This cover closes the left side of a robot's shoulder over the joint's output screws. It carries no load beyond knocks, but must keep out chips and coolant mist, and it comes off for service.

Coordinates are x forward from the base axis, y left from the mid-plane, z up from the floor. The shoulder's flat joint face is at y 78, with M4 threads at (x, z) = (98, 395), (20, 468), (−49, 395), (58, 312), (−63, 312), (58, 249) and (−61, 249). The turntable's top is at z 241. The cover carries on the shoulder's outline: at the mid-plane, radius 83.5 round the joint axis at (25, 395), and x −72 to 67 at z 280; at the joint face, drawn in by draft and round corners, about radius 81, and x −66 to 61.

Round the joint axis a hub 122 mm across stands out to y 100. Eight M10 screw heads on a 55 mm circle reach y 110. Stay inside y 130. We build 400 robots a year, with one each.

The cover has to follow a doubly curved shoulder and clear screw heads that stand 32 mm above the joint face. At 400 a year that suits a sand casting in A356, painted to match. It is cast with its rim up; the rim, screw seats and holes are then milled. At assembly the rim is bedded on liquid sealant, which keeps the mist out.

The skin reaches y 117 and is 4.5 mm thick there, which leaves about 2 mm over the M10 heads. Where the front slopes, near z 345, it thins to about 3.5 mm, which a sand casting can still fill. The lower edge stops 0.5 mm above the turntable and leans away from it by 3%, as draft.

Each M4 screw sits in a notch 12 mm wide that runs out through the side, or through the top for the highest one. A straight key reaches it from outside, and only 4 mm of metal lies under the head, so short screws do. Inside, a boss of 9.5 mm radius surrounds each notch and leaves 3.5 mm of wall beside it, so the notch doesn't open into the shoulder. The two lowest notches are cut a second time, 5 mm lower, and so run out through the cover's lower edge too. One cut alone would leave a lip only 1.2 to 1.4 mm thick under each, which could break off in milling or service. The 4 mm under the heads stays.

CAD program (CadQuery, mm):

```python
"""Left shoulder cover."""

import math
import cadquery as cq

J2_X = 25
J2_Z = 395
DRAFT = 0.03  # slope of cast walls
SEAM = 0.5  # gap beside a cover
CLEARANCE = {2.5: 2.9, 3: 3.4, 4: 4.5, 5: 5.5, 6: 6.6, 8: 9, 10: 11}
TURNTABLE_TOP = 241
SHOULDER_R = 83.5
SHOULDER_SPLIT = 78
COVER_WALL = 4.5
SHOULDER_ROWS = [(216, -107, 107, 107, 14, 14, 1), (232, -107, 107, 107, 14, 14, 1), (238, -104, 104, 107, 14, 14, 1),
                 (244, -93, 91, 107, 14, 14, 1), (251, -83, 79, 107, 14, 14, 1), (263, -74, 70, 107, 14, 14, 1),
                 (280, -72, 67, 107, 14, 14, 1), (298, -72, 67, 109, 12, 13, 0.95), (316, -73, 72, 113, 8, 12, 0.7),
                 (335, -72, 83, 116, 5.5, 12, 0.35), (354, -69, 97, 117, 4.6, 12, 0.1), (374, -63, 105, 117, 4.3, 12, 0)]
SHOULDER_CROWN = (117, 117, 117, 115, 110, 103, 97)  # half widths round the top
SHOULDER_SCREWS, SHOULDER_NOTCH, SHOULDER_NOTCH_Y = [(98, 395), (20, 468), (-49, 395), (58, 312), (-63, 312), (58, 249), (-61, 249)], 12, 82
SHOULDER_NOTCH_DROP = 5  # the two lowest notches are cut again this much lower, so that no thin lip is left at the cover's edge
FAR = 600


def section(s, u0, u1, w, p, q, crown, slope):
    """The outline across a link at s: u0 to u1 deep and w to each side of the parting, from which it leans in by slope.
    p and q tell how full it is (2: an ellipse); crown 1 makes its sides arcs about its middle."""
    middle, half = (u0 + u1) / 2, (u1 - u0) / 2
    arc = min(1, half * crown / w)
    square = 1 - arc**q
    lean, fine = min(slope * w, 0.6 * half) * square * min(1, q - 2), []
    for k in range(181):
        c, n, low, high = math.cos(math.radians(k / 2)), math.sin(math.radians(k / 2)), 0.9, 1.5
        for _ in range(20):
            r = (low + high) / 2
            low, high = (r, high) if (r * math.hypot(arc * c, n)) ** q + square * abs(r * c) ** p < 1 else (low, r)
        fine.append(((half - lean * r * n) * r * c, w * r * n))
    heading = [math.atan2(a[0] - b[0], b[1] - a[1]) for a, b in zip(fine, fine[1:])]
    length = [0]
    for a, b in zip(fine, fine[1:]):
        length.append(length[-1] + math.dist(a, b))
    run = [along / length[-1] + 0.3 * turned for along, turned in zip(length, [heading[0], *heading])]
    quarter = [(half, 0)]
    for k in range(1, 9):
        at = run[0] + (run[-1] - run[0]) * k / 9
        i, end = 0, len(run)
        while end - i > 1:
            mid = (i + end) // 2
            i, end = (i, mid) if at < run[mid] else (mid, end)
        quarter.append(tuple(a + (b - a) * (at - run[i]) / (run[i + 1] - run[i]) for a, b in zip(fine[i], fine[i + 1])))
    points, step = [*quarter, (0, w), *((-u, v) for u, v in quarter[::-1])], math.dist(*quarter[:2])
    return cq.Wire.assembleEdges([
        cq.Edge.makeSpline([cq.Vector(middle + u, side * v, s) for u, v in points],
                           tangents=[cq.Vector(-lean, way * side * w, 0).normalized() * step for way in (1, -1)],
                           parameters=list(range(len(points))), scale=False)
        for side in (1, -1)])


def even(rows, count):
    """Rows at even steps, on curves that pass through the given ones and never overshoot them."""
    steps = [math.hypot(b[0] - a[0], max(abs(v - u) for u, v in zip(a[1:4], b[1:4]))) for a, b in zip(rows, rows[1:])]
    rates = [[(v - u) / h for u, v in zip(a, b)] for a, b, h in zip(rows, rows[1:], steps)]
    slopes = [rates[0], *([2 * p * q / (p + q) if p * q > 0 else 0 for p, q in zip(a, b)] for a, b in zip(rates, rates[1:])), rates[-1]]
    out = []
    for i in range(count):
        s, k = i * sum(steps) / (count - 1), 0
        while k < len(steps) - 1 and s > steps[k]:
            s, k = s - steps[k], k + 1
        t, h = s / steps[k], steps[k]
        out.append([(1 + 2 * t) * (1 - t) ** 2 * a + t * (1 - t) ** 2 * h * p + t * t * (3 - 2 * t) * b + t * t * (t - 1) * h * q
                    for a, b, p, q in zip(rows[k], rows[k + 1], slopes[k], slopes[k + 1])])
    return out


def lofted(rows, count):
    """A smooth body through rows; it runs along z and is parted across y."""
    rows = even(rows, count)
    near = [(rows[max(k - 1, 0)], rows[min(k + 1, count - 1)]) for k in range(count)]
    steep = [min(math.hypot(1, max(abs(b[1] - a[1]), abs(b[2] - a[2])) / (b[0] - a[0])), 5) for a, b in near]
    return cq.Workplane(obj=cq.Solid.makeLoft([section(*row, DRAFT * k) for row, k in zip(rows, steep)]))


def within(rows, wall):
    return [(s, u0 + wall, u1 - wall, w - wall, *rest) for s, u0, u1, w, *rest in rows]


def round_end(s, u, r, widths, p, q, wall=0.0):
    """Rows that close a link round a joint's axis."""
    turns = [math.radians(a) for a in (0, 15, 30, 45, 60, 72, 82)]
    return [(s + (r - wall) * math.sin(t), u - (r - wall) * math.cos(t), u + (r - wall) * math.cos(t), w - wall, p, q, 0) for t, w in zip(turns, widths)]


def shoulder_body(wall=0.0):
    return lofted(within(SHOULDER_ROWS, wall) + round_end(J2_Z, J2_X, SHOULDER_R, SHOULDER_CROWN, 4.2, 12, wall), 48)


def beyond(split, start):
    """What lies outside a cover's joint face and past its drafted end."""
    points = [(split, start), (FAR, start + DRAFT * (FAR - split)), (FAR, FAR), (split, FAR)]
    return cq.Workplane("YZ").polyline(points).close().extrude(FAR, both=True)


def screw_plane(x, z, y):
    """A workplane at a screw, facing out of the cover, with its x the way the screw's notch runs out."""
    way = (0, 0, 1) if z > J2_Z else (math.copysign(1, x), 0, 0)
    return cq.Workplane(cq.Plane((x, y, z), way, (0, 1, 0)))


room = shoulder_body(COVER_WALL).intersect(beyond(SHOULDER_SPLIT - 6, TURNTABLE_TOP + SEAM + COVER_WALL))
boss_d, boss_run, boss_height = SHOULDER_NOTCH + 7, 24, 52
boss_end_d = boss_d + 2 * DRAFT * boss_height
for x, z in SHOULDER_SCREWS:  # bosses round the screws
    boss = (
        screw_plane(x, z, SHOULDER_SPLIT - 8)
        .center(boss_run / 2, 0)
        .slot2D(boss_run + boss_d, boss_d)
        .workplane(offset=boss_height)
        .slot2D(boss_run + boss_end_d, boss_end_d)
        .loft(ruled=True)
    )
    room = room.cut(boss)

cover = shoulder_body().intersect(beyond(SHOULDER_SPLIT, TURNTABLE_TOP + SEAM)).cut(room)

# Open slots round screw heads
low = [(x, z - SHOULDER_NOTCH_DROP) for x, z in SHOULDER_SCREWS[-2:]]
for x, z in SHOULDER_SCREWS + low:
    notch = screw_plane(x, z, SHOULDER_NOTCH_Y).center(8, 0).slot2D(16 + SHOULDER_NOTCH, SHOULDER_NOTCH).extrude(34)
    cover = cover.cut(notch)

# Screw holes
holes = (
    cq.Workplane("XZ", origin=(0, SHOULDER_SPLIT, 0))
    .pushPoints(SHOULDER_SCREWS)
    .circle(CLEARANCE[4] / 2)
    .extrude(SHOULDER_NOTCH_Y - SHOULDER_SPLIT, both=True)
)

result = cover.cut(holes)
```
